Under the nose of a 220 g robot car a 12 mm steel ball rolls in any direction, and this part carries it. With the ball's centre as datum, the circuit board's underside is 9.4 mm up. Two thread-forming screws, 2 × 6 mm, come down through the 1.6 mm board at y ±7.5. A removable cup closes the housing from below: it meets this part 3.0 mm above the ball's centre at 16 mm diameter, and its two catches reach in to 13.4 mm diameter. The ball presses up with about 0.4 N at up to 0.5 m/s, among dust and hair. Make 20,000 a year.

The ball must slide easily in its seat, so the base is moulded in acetal, which runs dry on steel and takes thread-forming screws. The bowl has a 6.2 mm radius and its centre lies 0.2 mm below the ball's. The ball therefore bears only on the crown and has play around it for dust.

Ears 6.4 mm wide carry 1.6 mm pilot holes, 5.2 mm deep. The screws reach 4.4 mm in, so they don't bottom. The top is hollowed to leave about 1.6 mm over the bowl, since a solid block would sink as it cools.

Below the seam a spigot 13.4 mm across and 2 mm long carries a bead 0.25 mm high. Its flanks lean 35 degrees, so the cup clicks on and also pulls off. The bead is an undercut, and two slides in the mould form it.

CAD program (CadQuery, mm):

```python
"""Caster base. Origin at the ball's centre. The ball bears on the crown of its bowl."""

import math
import cadquery as cq

DRAFT = 1  # degrees, on moulded walls
TYRE_D = 44
AXLE_Z = TYRE_D / 2
MOTOR_H = 10
BOARD_T = 1.6
BOARD_TOP = AXLE_Z - MOTOR_H / 2
BOARD_Z = BOARD_TOP - BOARD_T
CASTER_SCREWS = 15
BALL_D, BALL_PLAY = 12, 0.2
CUP_TOP_D = 16.6
CASTER_EAR_D, CASTER_BASE_H, CASTER_PILOT, CASTER_PILOT_DEEP = 6.4, 6.4, 1.6, 5.2
CUP_SEAM_D, SPIGOT_D, SPIGOT_L, SPIGOT_NECK, SPIGOT_BEAD, CASTER_WALL, CASTER_BOSS_D = 16, 13.4, 2, 0.9, 0.25, 1.6, 4.6
CUP_RAMP = 35
RAMP_L = SPIGOT_BEAD / math.tan(math.radians(CUP_RAMP))


def row(count, pitch):
    """Evenly spaced places about zero."""
    return [(k - (count - 1) / 2) * pitch for k in range(count)]


def spigot_side(seam):
    """The caster base's spigot from the seam down: neck, ramp, snap bead and lead-in."""
    r, neck = SPIGOT_D / 2, seam - SPIGOT_NECK
    return [(r, seam), (r, neck), (r + SPIGOT_BEAD, neck - RAMP_L), (r + SPIGOT_BEAD, seam - SPIGOT_L + RAMP_L), (r, seam - SPIGOT_L)]


top, bowl = BOARD_Z - BALL_D / 2, BALL_D / 2 + BALL_PLAY
seam, screws = top - CASTER_BASE_H, row(2, CASTER_SCREWS)
screw_places = [(0, y) for y in screws]

hollow_outline = (
    cq.Sketch()
    .circle(CUP_TOP_D / 2 - CASTER_WALL)
    .push(screw_places)
    .circle(CASTER_BOSS_D / 2, mode="s")
    .reset()
    .clean()
)
hollow = (
    cq.Workplane("XY", origin=(0, 0, top))
    .placeSketch(hollow_outline)
    .extrude(CASTER_WALL - CASTER_BASE_H, taper=DRAFT)
    .cut(cq.Workplane("XY").sphere(bowl + CASTER_WALL).translate((0, 0, -BALL_PLAY)))
)

ears = (
    cq.Workplane("XY", origin=(0, 0, top))
    .slot2D(CASTER_SCREWS + 1 + CASTER_EAR_D, CASTER_EAR_D, 90)
    .extrude(-CASTER_BASE_H, taper=2 * DRAFT)
)
pilots = (
    cq.Workplane("XY", origin=(0, 0, top))
    .pushPoints(screw_places)
    .circle(CASTER_PILOT / 2)
    .extrude(-CASTER_PILOT_DEEP)
)
base = (
    cq.Workplane("XZ")
    .polyline([(0, top), (0, seam - SPIGOT_L), *spigot_side(seam)[::-1], (CUP_SEAM_D / 2, seam), (CUP_TOP_D / 2, top)])
    .close()
    .revolve(360, (0, 0, 0), (0, 1, 0))
    .union(ears)
    .cut(cq.Workplane("XY").sphere(bowl).translate((0, 0, -BALL_PLAY)))
    .cut(hollow)
    .cut(pilots)
)

result = base
```
